Across one end of a lifting work platform, people need a rail to hold and lean on. It joins the tops of two posts, each 40 mm square, with centres 640 mm apart and tops 1,060 mm above the deck. The finished rail must be 1,100 mm high and flush with the posts' outer faces. Allow for 1 kN at the middle in any direction, and for a gate that swings against it when opened. The platform works indoors, and six are built each year.

Post tops at 1,060 and a rail at 1,100 mm leave exactly 40 mm, so the rail is a 40 × 40 × 2.5 mm hollow section laid on the posts and welded. It is 680 mm long: 640 between centres plus half a post at each end, which brings it flush outside.

One kilonewton at mid-span gives 1,000 × 640 / 4 = 160 N m, or 39 MPa in this tube when the load is square to a side and 51 MPa when it comes across the corners, so S235 is plenty. Its rounded corners suit the hand, and the flat side gives the gate a broad face to stop against.

Two square saw cuts and two welded end plates make the piece. There are no holes or mitres, and it is painted after welding with the rest of the railing. Open ends would leave sawn edges at hand height, which can cut a hand or catch a sleeve. So each end has a 3 mm plate, 34 mm square with its corners trimmed, set into the tube, welded and ground flush, which keeps the rail at 680 mm. The same grinding takes the sharpness off the tube's outer edges. The model shows each plate with its weld, filling the 35 mm opening.

The model, in CadQuery:

```python
"""End handrail. It is drawn upright, along z from one end; on the posts it lies level."""

import cadquery as cq

RAIL_TUBE = (40, 40, 2.5)
PLATFORM_HALF = 345
section = RAIL_TUBE
length = 2 * PLATFORM_HALF - 2 * 25 + RAIL_TUBE[0]
end_plate = 3  # thickness; each is cut 34 square with trimmed corners, and ground flush once it is welded in

w, h, wall = section
# the hollow stops at the end plates, drawn with their welds
hollow = (
    cq.Workplane("XY", origin=(0, 0, end_plate))
    .rect(w - 2 * wall, h - 2 * wall)
    .extrude(length - 2 * end_plate)
    .edges("|Z")
    .fillet(wall)
)
piece = (
    cq.Workplane("XY")
    .rect(w, h)
    .extrude(length)
    .edges("|Z")
    .fillet(2 * wall)
    .cut(hollow)
)

result = piece
```
